At the end of each stool leg a cap closes the tube and holds a castor. Take the castor's shoulder on its stem axis as datum. The stem is 11 mm across and 22 long, with a sprung grip ring, 0.2 mm proud and 3.5 wide, starting 15 mm up; it must push in by hand tools and stay in when the stool is lifted. The leg's end is centred on the stem axis, 32.3 mm up, and rises inward at 25 degrees. It is a flat-oval tube, 40 x 20 mm outside and 37 x 17 inside, with a 3.2 mm hole in its underside, 23 mm from the end, for a 2.9 mm tapping screw. The wheel carries up to 700 N and trails the stem by 22 mm. Floors are wet-mopped. Yearly need: 15,000.

With 15,000 a year and a shape that joins a vertical stem to a sloping tube, this is an injection moulding. I use 30 % glass-filled PA6. The trailing wheel puts 700 N × 22 mm = 15.4 N m into the socket, which peaks at about 6 × 15,400/(11 × 22²) = 17 MPa on its wall.

The socket is 22.3 mm deep. Its groove for the grip ring has ramps, but as drawn it is 0.22 mm deep, and to strip off the core pin the bore would have to stretch by 0.22/5.5 = 4 %. Glass-filled PA6 stands about 2 %, even hot from the mould. Before the tool is cut, the groove must be made 0.1 mm deep: that takes 0.1/5.5 = 1.8 %, and the sprung ring still catches in it.

The body is a slanted dome, 44.6 mm across at the foot, cored from below to a 2.5 mm wall. Four ribs tie the socket's boss to it.

A 36.9 x 16.9 mm plug enters the leg with 0.1 mm of play and reaches about 33 mm up it. It is cored from above, leaving a rib and a boss with a 2.3 mm pilot hole for the screw.

CAD program (CadQuery, mm):

```python
"""Leg cap."""

import math
import cadquery as cq

BASE_R, LEG_Z = 275, 152
LEG_W, LEG_H = 40, 20
LEG_WALL = 1.5
LEG_START, LEG_ROOT, LEG_BEND_R, LEG_DROP = 22.5, 16, 460, 25
SIN_DROP, COS_DROP = math.sin(math.radians(LEG_DROP)), math.cos(math.radians(LEG_DROP))
LEG_TAIL = (BASE_R - LEG_START - LEG_ROOT - LEG_BEND_R * SIN_DROP) / COS_DROP
LEG_END_Z = LEG_Z - LEG_BEND_R * (1 - COS_DROP) - LEG_TAIL * SIN_DROP
CAP_R, CAP_WALL, CAP_LEDGE, CAP_TOP, CAP_SLOPE, CAP_ROUND = 22.3, 2.5, 20, 45, 32, 8
PLUG_L = 30
CAP_SCREW_AT = 23
CAP_PILOT = 2.3
PLUG = [size - 2 * (LEG_WALL + 0.05) for size in (LEG_W, LEG_H)]  # width and height
CASTOR_H = 57
STEM_D = 11
SOCKET_DEPTH = 22.3
RING_AT, RING_W, RING_PROUD = 15, 3.5, 0.2  # the stem's grip ring
FIT = 0.05
CAP_MOUTH = cq.Plane((0, 0, LEG_END_Z - CASTOR_H), (0, -1, 0), (-COS_DROP, 0, SIN_DROP))  # z runs up the leg


def sin(degrees):
    return math.sin(math.radians(degrees))


def cos(degrees):
    return math.cos(math.radians(degrees))


def tan(degrees):
    return math.tan(math.radians(degrees))


def turned(*profile):
    """A solid of revolution about z from (radius, z) corners."""
    return cq.Workplane("XZ").polyline(profile).close().revolve()


def cone(bottom_r, top_r, height):
    """A cone standing on z = 0."""
    return turned((0, 0), (bottom_r, 0), (top_r, height), (0, height))


def beyond(plane, offset=0):
    """A block that fills the side the plane's normal points to."""
    return cq.Workplane(plane).workplane(offset=offset).rect(300, 300).extrude(200)


def cap_body(wall):
    """The leg cap's outside, or with `wall` the room inside it: a slanted dome, cut away where the leg comes in."""
    radius = CAP_R - wall
    roof = cq.Plane((0, 0, CAP_TOP), (0, 1, 0), (sin(CAP_SLOPE), 0, cos(CAP_SLOPE)))
    leg_room = (
        cq.Workplane("XY")
        .box(80, 80, 80, centered=(True, True, False))
        .rotate((0, 0, 0), (0, 1, 0), -2)
        .translate((0, 0, CAP_LEDGE - wall))
        .intersect(beyond(CAP_MOUTH, -wall))
    )
    return (
        cone(radius, radius - 1, 70)
        .cut(beyond(roof, -wall))
        .faces(">Z")
        .edges()
        .fillet(CAP_ROUND - wall)
        .cut(leg_room)
    )


def stem_outline(length, play=0, draft=0):
    """(radius, z) up the standard castor stem of 11 x 22, or its socket: the shank, the grip ring with two ramps, and the chamfered tip."""
    ring = RING_PROUD + play
    steps = [(0, 0), (0, RING_AT - play), (ring, RING_AT + 0.8), (ring, RING_AT + RING_W - 0.8), (0, RING_AT + RING_W + play), (0, length - 1), (-1, length)]
    return [*[(STEM_D / 2 + out + (RING_AT + RING_W - z) * tan(draft), z) for out, z in steps], (0, length)]


def cap_pockets():
    """The room cored from above, beside a rib with the screw's boss."""
    core_w, core_h = (size - 2 * CAP_WALL for size in PLUG)
    rib, boss_w, boss_h = 1.8, 10.5, 4.9
    outline = (
        cq.Sketch()
        .push([(-13, (core_w + rib) / 4)])
        .rect(30, (core_w - rib) / 2)
        .reset()
        .push([(-20.8, 0)])
        .slot(boss_w - boss_h, boss_h, mode="s")
        .reset()
        .vertices()
        .filter(lambda v: abs(v.Y - boss_h / 2) > 0.01)  # the corners, not the ends of the boss's arcs
        .fillet(0.9)
        .reset()
        .wires()
        .val()
    )
    floor = outline.offset2D(-50 * tan(0.8), "intersection")[0]
    pocket = cq.Solid.makeLoft(
        [outline.moved(cq.Location((0, 0, 70))), floor.moved(cq.Location((0, 0, 20)))], True
    )
    inside = (
        cq.Workplane(CAP_MOUTH)
        .workplane(offset=0.5)
        .moveTo(-core_w / 2, 50)
        .lineTo(-core_w / 2, 0)
        .tangentArcPoint((core_h / 2, -core_h / 2))
        .hLine(core_w - core_h)
        .tangentArcPoint((core_h / 2, core_h / 2))
        .vLine(50)
        .close()
        .extrude(2 * PLUG_L)
    )
    return cq.Workplane(obj=pocket).mirror("XZ", union=True).intersect(inside)


def cap_moulding():
    # cored from below, round the stem's boss and four ribs
    room = cap_body(CAP_WALL).cut(cone(STEM_D / 2 + 2.5, STEM_D / 2 + 3.4, 60))
    for plane in ("XZ", "YZ"):
        rib = (
            cq.Workplane(plane)
            .polyline([(-0.8, 0), (0.8, 0), (1.5, 60), (-1.5, 60)])
            .close()
            .extrude(CAP_R, both=True)
        )
        room = room.cut(rib)

    socket = turned((0, 0), *stem_outline(SOCKET_DEPTH, FIT / 2, draft=0.5))  # the stem's socket, with a groove for its ring
    pin = cone(STEM_D / 2 - 0.6, STEM_D / 2 - 1.8, 60).intersect(cap_body(CAP_WALL))  # the pin runs on up to the roof
    plug = cq.Workplane(CAP_MOUTH).slot2D(*PLUG).extrude(PLUG_L + 10)  # plug in the leg
    plug_end = cq.Plane((-PLUG_L, 0, 45), (0, 1, 0), (1, 0, -0.02))
    return (
        cap_body(0)
        .cut(room)
        .union(cone(STEM_D / 2 + 2.5, STEM_D / 2 + 2.1, SOCKET_DEPTH + 0.8))
        .cut(socket)
        .cut(pin)
        .union(plug)
        .intersect(beyond(plug_end))
        .cut(cap_pockets())
    )


screw_axis = cq.Plane(CAP_MOUTH.toWorldCoords((0, 0, CAP_SCREW_AT)), (0, -1, 0), CAP_MOUTH.yDir)
pilot = cq.Workplane(screw_axis).circle(CAP_PILOT / 2).extrude(LEG_H / 2, both=True)

result = cap_moulding().cut(pilot)
```
